Two air cylinders lift a scissor stack by pushing on a shaft that spans its two sides. From the shaft's middle, the arms' inner faces are at ±201 mm. Each carries a flange bearing of 20 mm bore that reaches inward to 168 mm, with its balls at 186 mm. Between them a sleeve, 246 mm long and 20.3 mm in bore, carries the cylinders' lugs at ±85 mm. M6 bolts hold it at ±108 mm, square to the push. Each cylinder pushes with up to 1,256 N. The shaft turns about 45 degrees in its bearings over the lift, and two are needed a year.

Between the cylinders the bending moment is 1,256 × (186 - 85) = 127 N·m. A solid 20 mm bar has a modulus of 785 mm³, so it sees 162 MPa without counting the sleeve. In 6061, with a yield near 240 MPa, the margin would be thin. 7075-T6 has about twice that strength and weighs a third of what steel would. It is not welded, which would spoil it; the sleeve carries the lugs.

The bar is 398 mm long and stops 2 mm short of each arm. Its ends are turned to 19.96 mm over 34 mm, so the bearings slide on easily and the rest of the bar stays at stock size.

The two 6.4 mm bolt holes run square to the push and so lie along the neutral axis, where they cost little. The stress there is 1,256 × 78 / 742 = 132 MPa. They are drilled in a jig to match the sleeve.

The part in CadQuery (millimetres):

```python
"""Cross shaft."""

import cadquery as cq

LEAD_IN = 0.5
SHAFT_D, SHAFT_L, SHAFT_SEAT_D, SHAFT_SEAT_L = 20, 398, 19.96, 34
SLEEVE_BOLT = 108
SLEEVE_HOLE = 6.4

seats = (
    cq.Workplane("XY")
    .cylinder(SHAFT_L, SHAFT_SEAT_D / 2)
    .faces("|Z")
    .edges()
    .chamfer(LEAD_IN)
)
body = cq.Workplane("XY").cylinder(SHAFT_L - 2 * SHAFT_SEAT_L, SHAFT_D / 2)
sleeve_holes = (
    cq.Workplane("XZ", origin=(0, SHAFT_D, 0))
    .pushPoints([(0, side * SLEEVE_BOLT) for side in (-1, 1)])
    .circle(SLEEVE_HOLE / 2)
    .extrude(2 * SHAFT_D)
)

shaft = seats.union(body).cut(sleeve_holes)

result = shaft
```
